A belt runs in an open pocket along the far side of a welding robot's forearm. Design the lid.

Zero is the wrist's bend axis, with x forward and z up. The pocket's rim is machined flat. Its outer edge wraps four arcs: R64 about (0, 0); R15 about (−387, −93); R14 about (−388, −11); and, hollow along the top, R700 about (−289, 714). The rim is 10 mm wide, with 16 M4 threads evenly spaced, 67 mm apart, along a line 6 mm inside the edge. A nitrile gasket lies on it.

Above the gasket, pulley rims up to 36 mm across reach 6.2 mm. Hubs of 18 mm at (0, 0) and (−249, −55) reach 13.2 mm.

The lid takes spatter, splashes to IP54 and knocks against fixtures. It comes off to tension the belt, and nothing on its outside may catch a cable. 400 a year.

The lid is long, stepped and likely to be hit. Thin plastic would suffer from spatter, and pressed sheet needs a tool that 400 a year won't repay. Sand-cast A356 needs only a pattern and gives a stiff flange for the gasket.

The flange is 6 mm thick and follows the rim's edge with 0.2 mm over. Its underside is cast with 2.5 mm of stock and milled flat, as the gasket needs an even squeeze. Sixteen countersunk M4 holes leave no heads to catch a cable.

The body rises in two steps, to 17 and 22 mm. Inside, the higher panel gives 18 mm of height for the 13.2 mm hubs, and the lower tier 13 mm for the 6.2 mm rims, so both clear by 4.8 mm or more. The roof is 4 mm thick. Sides slope by 8° and 12°, which frees the pattern and lets cables slide off.

The part in build123d (millimetres):

```python
"""J6 belt cover. The wrist's bend axis is at x = 645, z = 0; y points out of the forearm, from the gasket's outer face."""

import math
from functools import cache
from typing import NamedTuple
from build123d import *

X = Vector(1, 0, 0)
Y = Vector(0, 1, 0)


def polar(radius, angle, about=(0, 0)):
    return about[0] + radius * math.cos(math.radians(angle)), about[1] + radius * math.sin(math.radians(angle))


class Holes(NamedTuple):
    way: Vector
    level: float
    spots: list
    d: float
    depth: float
    kind: str = "clear"  # clear (through), blind, tapped, tapped through, reamed
    head: tuple = ()  # counterbore: diameter, depth
    sink: float = 0  # diameter of a 90 degree countersink
    fine: float = 0  # pitch, if not coarse
    point: float = 140  # of the drill


class Flat(NamedTuple):
    way: Vector
    level: float
    us: tuple
    vs: tuple
    depth: float
    r: float = 0


PITCH = {3: 0.5, 4: 0.7, 5: 0.8, 6: 1, 8: 1.25, 10: 1.5, 12: 1.75}
CLEAR = {3: 3.4, 4: 4.5, 5: 5.5, 6: 6.6, 8: 9, 10: 11, 12: 13.5}
STOCK = 2.5
FOREARM = 645
J4_FACE = 242
FORK_R = 64
RIM = 92
SIDE_OUTLINE = [(J4_FACE + 16, -93, 15), (FOREARM, 0, FORK_R), (356, 714, -700), (J4_FACE + 15, -11, 14)]
COVER_FLANGE, COVER_TIER, COVER_TOP, COVER_WALL, COVER_SCREWS, COVER_SCREW_IN = 6, 17, 22, 4, 16, 6
COVER_STEP = [(263, -80, 8), (272, -87, 8), (FOREARM, 0, 52.5), (356, 714, -711.5), (263, -16, 8)]
COVER_PANEL = [(276, -68, 8), (292, -81.5, 8), (FOREARM, 0, 48), (356, 714, -716), (296, -40, 28)]
RIM_FACES = [Flat(side * Y, side * RIM, (160, 790), (-116, 70), STOCK + 1) for side in (-1, 1)]


def point(way, level, spot):
    u, v = spot
    return Vector(level, u, v) if way.X else Vector(u, level, v) if way.Y else Vector(u, v, level)


def plane(way, level=0, spot=(0, 0)):
    return Plane(point(way, level, spot), x_dir=Y if way.X else X, z_dir=way)


def laid(face, way, level):
    """An outline of (u, v) set at that level, looking along way."""
    face = (Plane.YZ.offset(level) if way.X else Plane.XZ.offset(-level) if way.Y else Plane.XY.offset(level)) * face
    return face if face.normal_at().dot(way) > 0 else -face


def pull(face, axis, start, end, draft=0, mode=Mode.ADD):
    """Extrudes an outline along an axis from one level to another; it narrows by the draft."""
    way = axis * math.copysign(1, end - start)
    prism = Solid.extrude(laid(face, way, start), axis * (end - start))
    if draft:
        prism = prism.draft([f for f in prism.faces() if abs(f.normal_at().dot(way)) < 0.5], plane(way, start), draft)
    add(prism, mode=mode)


def rounded(corners):
    """A polygon of (u, v) or (u, v, corner radius)."""
    edges, ends = [], []
    for a, b, c in zip(corners[-1:] + corners[:-1], corners, corners[1:] + corners[:1]):
        p, r = Vector(*b[:2]), b[2] if len(b) > 2 else 0
        back, on = (Vector(*a[:2]) - p).normalized(), (Vector(*c[:2]) - p).normalized()
        half = math.radians(back.get_angle(on)) / 2
        ends.append((p + back * r / math.tan(half), p + on * r / math.tan(half)))
        if r:
            edges.append(Edge.make_three_point_arc(ends[-1][0], p + (back + on).normalized() * (r / math.sin(half) - r), ends[-1][1]))
    edges += [Edge.make_line(a[1], b[0]) for a, b in zip(ends, ends[1:] + ends[:1]) if (a[1] - b[0]).length > 1e-6]
    return upright(edges)


def upright(edges):
    face = Face(Wire(edges))
    return face if face.normal_at().Z > 0 else -face


def oblong(us, vs, r=0):
    return rounded([(us[0], vs[0], r), (us[1], vs[0], r), (us[1], vs[1], r), (us[0], vs[1], r)])


def wrapped(circles, grow=0):
    """The outline that runs anticlockwise round circles (u, v, radius), grown all round."""
    circles, normals, edges = [(u, v, r + grow) for u, v, r in circles], [], []
    for (u, v, r), (p, q, s) in zip(circles, circles[1:] + circles[:1]):
        normals.append(math.degrees(math.atan2(q - v, p - u) - math.acos((r - s) / math.hypot(p - u, q - v))))
        edges.append(Edge.make_line(polar(r, normals[-1], (u, v)), polar(s, normals[-1], (p, q))))
    for (u, v, r), a, b in zip(circles, normals[-1:] + normals[:-1], normals):
        sweep = (b - a) % 360 if r > 0 else -((a - b) % 360)
        edges.append(Edge.make_three_point_arc(*(polar(r, a + k * sweep / 2, (u, v)) for k in range(3))))
    return upright(edges)


def level_edges(part, axis, level):
    return part.edges().filter_by(lambda e: all(abs((e @ t).dot(axis) - level) < 1e-4 for t in (0, 0.3, 1)))


def pitch_of(holes):
    return holes.fine or PITCH.get(holes.d, 0)


def drill_depth(holes):
    """Of the full diameter: a tap has three pitches of hole under its tip."""
    return holes.depth + {"tapped": 3 * pitch_of(holes), "reamed": 2}.get(holes.kind, 0)


def drill_size(holes):
    return round(holes.d - (pitch_of(holes) if holes.kind.startswith("tapped") else 0.2 * (holes.kind == "reamed")) + 0.001, 1)


def drill(*patterns):
    for holes in patterns:
        r, core, deep = holes.d / 2, drill_size(holes) / 2, drill_depth(holes)
        mouth = [(r, 0)]
        if holes.head:
            mouth = [(holes.head[0] / 2, 0), (holes.head[0] / 2, -holes.head[1]), (r, -holes.head[1])]
        if holes.sink:
            mouth = [(holes.sink / 2, 0), (r, r - holes.sink / 2)]
        end = [(core, -holes.depth), (core, -deep)] if deep > holes.depth else []
        tip = 0 if holes.kind in ("clear", "tapped through") else core / math.tan(math.radians(holes.point / 2))
        bit = Solid.revolve(Plane.XZ * rounded([(0, 0), *mouth, (r, -holes.depth), *end, (0, -deep - tip)]), 360, Axis.Z)
        add([plane(holes.way, holes.level, spot) * bit for spot in holes.spots], mode=Mode.SUBTRACT)


def mill(*flats):
    for flat in flats:
        extrude(laid(oblong(flat.us, flat.vs, flat.r), flat.way, flat.level), flat.depth, mode=Mode.SUBTRACT)


@cache
def cover_spots():
    edge = wrapped(SIDE_OUTLINE, -COVER_SCREW_IN).outer_wire()
    return [(round(p.X, 1), round(p.Y, 1)) for p in (edge @ ((k + 0.15) / COVER_SCREWS) for k in range(COVER_SCREWS))]


def cover_holes(side):
    return Holes(side * Y, side * COVER_FLANGE, cover_spots(), CLEAR[4], COVER_FLANGE, sink=9)


@cache
def cover_body(side):
    """The flange's underside lies on y = 0."""
    with BuildPart() as cover:
        pull(wrapped(SIDE_OUTLINE, 0.3), Y, -side * STOCK, side * COVER_FLANGE, 2)
        pull(wrapped(COVER_STEP), Y, side * COVER_FLANGE, side * COVER_TIER, 8)
        fillet(level_edges(cover, Y, side * COVER_TIER), 2)
        pull(wrapped(COVER_PANEL, 1), Y, side * (COVER_TIER - 1), side * COVER_TOP, 12)
        fillet(level_edges(cover, Y, side * COVER_TOP), 3)
    return cover.part


@cache
def cover_room(side):
    with BuildPart() as room:
        pull(wrapped(COVER_STEP, -COVER_WALL + 1), Y, -side * (STOCK + 1), side * (COVER_TIER - COVER_WALL), 7)
        fillet(level_edges(room, Y, side * (COVER_TIER - COVER_WALL)), 2)
        pull(wrapped(COVER_PANEL, -COVER_WALL - 1), Y, side * (COVER_TIER - COVER_WALL - 1), side * (COVER_TOP - COVER_WALL), 12)
    return room.part


def cover_face(side):
    return Flat(-side * Y, 0, *RIM_FACES[0][2:4], STOCK + 1)


side = 1

with BuildPart() as cover:
    add(cover_body(side))
    add(cover_room(side), mode=Mode.SUBTRACT)
    mill(cover_face(side))
    drill(cover_holes(side))

result = cover.part
```
